Chips can fall into the open slit along the side of a slide's beam. As the carriage moves toward its idler end, something at its front should push them out of the way. The same piece should close the end of a T-slot in the carriage's driver.

x is from the rail's centre line, z from the slit's middle. The T-slot is 10 mm high from x 26 to 32.5, with a 6.4 mm mouth down to x = 24, where the driver begins. It is free to a depth of 3 mm. The slit is 9 mm high, between x 20.5 and 22.5, and a clamp passes behind it up to x = 19.5.

It should go in and come out by hand, without screws, and must not drag on the beam. The air is dry with light dust. 1,000 a year.

Without screws the piece has to hold by its own spring, so it is moulded in TPU, soft enough to press in by hand and tough against chips.

A hollow plug, 2.5 mm deep with 1.2 mm walls, enters the T-slot and stops 0.5 mm short of what lies behind. It is 0.1 mm over size on each side. Four small ribs, two above and two below, stand 0.35 mm over and do the gripping. They give way easily, so slot tolerances matter little. Chamfers lead the plug in.

Outside, a blade 1.2 mm thick covers the end of the T-slot. Its tongue reaches into the slit as far as x = 20.5, which leaves 1 mm to the clamp. The tongue is 8 mm high in the 9 mm slit. It pushes chips ahead without rubbing, though dust finer than the 0.5 mm gaps gets past.

The model, in build123d:

```python
"""Slot wiper. Plugs the driver's T-slot at y = 0 and pushes chips out of the slit of the belt channel."""

from build123d import *

LEAD_IN = 0.3  # round the plug's inner end; the ribs stop this much short of it
EDGE = 0.5  # on the ends of the ribs, and at the mouths of the driver's T-slot
SLIT_W = 9  # the opening of the belt channel
LEG_X = (24, 40)
WAY_X = (26, 32.5)
WAY_ROOM = 10
WAY_MIDDLE = sum(WAY_X) / 2
WIPER_X, WIPER_H, WIPER_T, WIPER_PLUG = (20.5, 33), 11.5, 1.2, 2.5
WIPER_FIT, WIPER_GRIP = 0.1, 0.35  # the soft plug is over size by this much a side, and its four ribs by more
WIPER_RIB_R, WIPER_RIBS = 0.8, 2.5
WIPER_TONGUE = SLIT_W - 1


def box_sketch(x, z):
    """A rectangle from x[0] to x[1] and z[0] to z[1], in the open sketch's coordinates."""
    with BuildSketch(mode=Mode.PRIVATE) as shape:
        with Locations((sum(x) / 2, sum(z) / 2)):
            Rectangle(abs(x[1] - x[0]), abs(z[1] - z[0]))
    return shape.sketch


def both(size):
    return -size / 2, size / 2


wide, high = WAY_X[1] - WAY_X[0] + 2 * WIPER_FIT, WAY_ROOM + 2 * WIPER_FIT
with BuildPart() as ribs:
    with BuildSketch(Plane.XZ):
        with Locations((WAY_MIDDLE, 0)):
            with GridLocations(WIPER_RIBS, WAY_ROOM + 2 * (WIPER_GRIP - WIPER_RIB_R), 2, 2):
                Circle(WIPER_RIB_R)
    extrude(amount=WIPER_PLUG - LEAD_IN)
    chamfer(ribs.edges().group_by(Axis.Y)[0], EDGE)
with BuildPart() as wiper:
    with BuildSketch(Plane.XZ) as blade:
        add(box_sketch((LEG_X[0], WIPER_X[1]), both(WIPER_H)))
        add(box_sketch((WIPER_X[0], LEG_X[0]), both(WIPER_TONGUE)))
        fillet(blade.vertices(), 0.8)
    extrude(amount=-WIPER_T)
    with BuildSketch(Plane.XZ):
        with Locations((WAY_MIDDLE, 0)):
            RectangleRounded(wide, high, 1)
            RectangleRounded(wide - 2 * WIPER_T, high - 2 * WIPER_T, 0.5, mode=Mode.SUBTRACT)
    extrude(amount=WIPER_PLUG)
    chamfer(wiper.faces().sort_by(Axis.Y)[0].outer_wire().edges(), LEAD_IN)
    add(ribs.part)

result = wiper.part
```
